A robot's dust bin slides out to the rear like a drawer. Its lid closes the tub and carries the filter tray, so that both lift off together.

- Datum: the tub's rim at z = 0, its front face at y = 0, its centreline at x = 0.
- Tub: 155.2 mm wide, 1.6 mm walls, with a rear wall of 144.3 mm radius about y = -64.6.
- Lugs on the tub's sides: 2 mm wide, faces at x = ±78.6, y = 11.4 and 39.4, undersides at z = -12.
- Tray lugs: faces at x = ±46, y = 31.4, undersides at z = -12. They are 7 mm wide and reach up to the lid. The tray's rim touches the lid, and its rear face is at y = 54.4.
- The filter in the tray ends at z = -9.1 and must not lift.
- A 66 mm wide bar on the tub's front wall rises 1.6 mm above the rim.
- The bay gives 161 mm of width and 2.1 mm above the rim. Low ribs on its floor, 155.6 mm apart, should stop a bin put in upside down.
- Opened by hand at each emptying; 60,000 a year.

Only 2.1 mm is free above the rim, so the lid is a flat 1.6 mm plate of clear ABS, and everything else hangs below it.

It is 160.2 mm wide, 2.5 mm more than the tub on each side. Fingers lift it there, and the same overhang strikes the bay's ribs if the bin is upside down. A skirt 2.5 mm deep locates it inside the tub.

Six hooks grip 12 mm down: four on the tub, two on the tray. Each is 1.3 mm thick, with a barb that reaches about 0.7 mm under its lug. Bending it free strains the root by 1.5 x 1.3 x 0.7 / 12² = 0.9%, which ABS stands at every emptying if the root is round. A sharp inner corner would about double the strain there, so the four tub hooks have a 0.6 mm radius in it, on both sides of the window, clear of the tub's 2 mm wide lugs. The two tray hooks have only 0.2 mm of room beside the tray's wider lugs, so their corner stays sharp and bears the doubled strain, but they bend only when the tray comes off for its filter. Sloped barbs let go with a pull.

Two ribs reach down to the filter and hold it in place, and a low rib sits behind the tray. A window over each barb lets the mould form it without slides. The tray's lugs shut the two windows that would open into the tub.

The part in CadQuery (millimetres):

```python
"""Bin lid. Lifted by its overhanging sides, it takes tray, screen and filter with it and leaves the tub open.

The origin is on the floor under the robot's centre: the tub's rim is at z = 47.4 and its front face at y = 64.6."""

import math
import cadquery as cq

DRAFT = 0.6
THIN = 1.6
SHUT_OFF = 3  # the lean of every edge along which the halves of a mould shut on each other
Z_BOTTOM = 5.5
Z_RIM = 49.5
R_FOOT = 143.4
R_WALL = 144.3
R_TOP = 145
BAY_X = 80.5
BIN_X = 77.6
BIN_Y = 64.6
BIN_TOP = 47.4
OUTLET_BAR = 33
HOOKS_Y, HOOK_W, HOOK_L, HOOK_X, HOOK_WINDOW = (76, 104), 10, 12, BIN_X + 1.2, (1.9, 5)
FILTER_X, FILTER_Y, FILTER_Z, FILTER_H = 43, (81.5, 117), 30, 8
FILTER_HOOK = (FILTER_X + THIN + 1.6, 96)  # the lid's two hooks that carry the filter tray
LID_HOOKS = [(HOOK_X, y) for y in HOOKS_Y] + [FILTER_HOOK]
HOOK_ROOT = 0.6  # radius in the inner corner of the four hooks that grip the tub
DUCT_TOP = 49


def lean(height, degrees=DRAFT):
    return height * math.tan(math.radians(degrees))


def prism(x0, x1, y0, y1, z0, z1, r=0, draft=DRAFT):
    """A rectangle with corner radius r at level z0, extruded to level z1 and narrowing on the way."""
    sketch = cq.Sketch().rect(x1 - x0, y1 - y0)
    if r:
        sketch = sketch.vertices().fillet(r)
    base = cq.Plane(((x0 + x1) / 2, (y0 + y1) / 2, z0), (1, 0, 0), (0, 0, z1 - z0))
    return cq.Workplane(base).placeSketch(sketch).extrude(abs(z1 - z0), taper=draft)


def wall_r(z):
    return R_FOOT + (R_WALL - R_FOOT) * (z - Z_BOTTOM) / (Z_RIM - Z_BOTTOM)


def hook_window(face):
    """Over each barb of the lid, for the steel that forms it."""
    (deep, wide), end = HOOK_WINDOW, BIN_TOP - HOOK_L - 0.9
    return prism(face - deep, face + 3, -wide / 2, wide / 2, DUCT_TOP, end, draft=SHUT_OFF).intersect(
        prism(face - 5, face, -wide, wide, DUCT_TOP, end)
    )


def lid_hook(face):
    """At x = face. Its barb reaches 0.7 under a lug of the bin or the filter tray, and lets go over a 45 degree ramp with 8 N."""
    z = BIN_TOP - HOOK_L
    wide = HOOK_WINDOW[1]
    barb = ((-lean(DUCT_TOP - BIN_TOP), BIN_TOP), (-lean(DUCT_TOP - z - 0.15), z + 0.15), (-1, z - 0.7), (-1, z - 1.1), (0.3, z - 3), (0.6, z - 3), (0.6, BIN_TOP))
    return (
        cq.Workplane("XZ", origin=(0, HOOK_W, 0))
        .polyline([(face + x, level) for x, level in barb])
        .close()
        .extrude(2 * HOOK_W)
        .intersect(prism(face - 3, face + 3, -wide / 2, wide / 2, DUCT_TOP, z - 4, draft=SHUT_OFF))
        .union(prism(face, face + 1.3, -HOOK_W / 2, HOOK_W / 2, BIN_TOP, z - 3))
    )


def hook_root(face):
    """The round in a tub hook's inner corner, which is stretched at each opening; it lies on both sides of the window."""
    r, foot = HOOK_ROOT, BIN_TOP - 2 * HOOK_ROOT
    end, wide = BIN_TOP - HOOK_L, HOOK_WINDOW[1]
    corner = [(face + lean(BIN_TOP - foot), foot), (face + r, foot), (face + r, BIN_TOP + r), (face - 2 * r, BIN_TOP + r), (face - 2 * r, BIN_TOP), (face, BIN_TOP)]
    return (
        cq.Workplane("XZ", origin=(0, HOOK_W, 0))
        .polyline(corner)
        .close()
        .extrude(2 * HOOK_W)
        .edges(cq.selectors.NearestToPointSelector((face, 0, BIN_TOP)))
        .fillet(r)
        .intersect(prism(face - 3, face + 3, -HOOK_W / 2, HOOK_W / 2, DUCT_TOP, end))
        .cut(prism(face - 3, face + 3, -wide / 2, wide / 2, DUCT_TOP, end, draft=SHUT_OFF))
    )


def filter_keeper(x):
    """A rib under the lid that holds the filter down, with a round root."""
    half, foot = 0.7, FILTER_Z + FILTER_H + 0.3
    side = [(half - lean(BIN_TOP - foot), foot), (half, BIN_TOP), (3 * half, BIN_TOP), (3 * half, BIN_TOP + half)]
    return (
        cq.Workplane("XZ", origin=(0, R_TOP, 0))
        .polyline([(x + u, z) for u, z in side] + [(x - u, z) for u, z in side[::-1]])
        .close()
        .extrude(R_TOP)
        .edges(cq.selectors.BoxSelector((x - 1, 1, BIN_TOP - 0.1), (x + 1, R_TOP - 1, BIN_TOP + 0.1)))
        .fillet(half)
        .intersect(prism(x - 1.5, x + 1.5, FILTER_Y[0] + 3, FILTER_Y[1] + 0.2, DUCT_TOP, foot - 1, r=1.2))
    )


skirt_r = wall_r(BIN_TOP) - THIN - 0.25
skirt_cone = cq.Solid.makeCone(skirt_r, skirt_r - lean(2.5, 2), 2.5, cq.Vector(0, 0, BIN_TOP), cq.Vector(0, 0, -1))
skirt_core = prism(
    -BIN_X + THIN + 1.35, BIN_X - THIN - 1.35, BIN_Y + THIN + 1.35, R_TOP + 10, BIN_TOP, BIN_TOP - 2.5, r=1.3, draft=0
).intersect(cq.Workplane("XY", origin=(0, 0, BIN_TOP - 2.5)).circle(wall_r(BIN_TOP) - THIN - 1.55).extrude(2.5))
skirt = (
    prism(-BIN_X + THIN + 0.15, BIN_X - THIN - 0.15, BIN_Y + THIN + 0.15, R_TOP + 10, BIN_TOP, BIN_TOP - 2.5, r=2.5, draft=0)
    .intersect(cq.Workplane(obj=skirt_cone))
    .cut(skirt_core)
    .cut(prism(-FILTER_X - 2.4, FILTER_X + 2.4, BIN_Y, BIN_Y + 6, BIN_TOP, BIN_TOP - 2.5, draft=0))
)

lid = (
    prism(-BAY_X + 0.4, BAY_X - 0.4, BIN_Y, R_TOP + 10, BIN_TOP, DUCT_TOP, r=2, draft=0)
    .intersect(cq.Workplane("XY", origin=(0, 0, BIN_TOP)).circle(wall_r(BIN_TOP)).extrude(DUCT_TOP - BIN_TOP))
    .union(skirt)
    .cut(prism(-OUTLET_BAR - 0.2, OUTLET_BAR + 0.2, BIN_Y - 1, BIN_Y + THIN + 0.1, BIN_TOP, DUCT_TOP, draft=0))
)
for x, y in LID_HOOKS:
    lid = lid.cut(hook_window(x).mirror("YZ", union=True).translate((0, y, 0)))
for x, y in LID_HOOKS:
    lid = lid.union(lid_hook(x).mirror("YZ", union=True).translate((0, y, 0)))
for y in HOOKS_Y:  # the tray's lugs leave no room for it
    lid = lid.union(hook_root(HOOK_X).mirror("YZ", union=True).translate((0, y, 0)))
lid = lid.union(
    prism(-FILTER_X, FILTER_X, FILTER_Y[1] + THIN + 0.6, FILTER_Y[1] + THIN + 1.8, BIN_TOP, BIN_TOP - 2.5, draft=2)
)  # locates the tray
for s in (-1, 1):
    lid = lid.union(filter_keeper(s * (FILTER_X - 1.2)))

result = lid
```
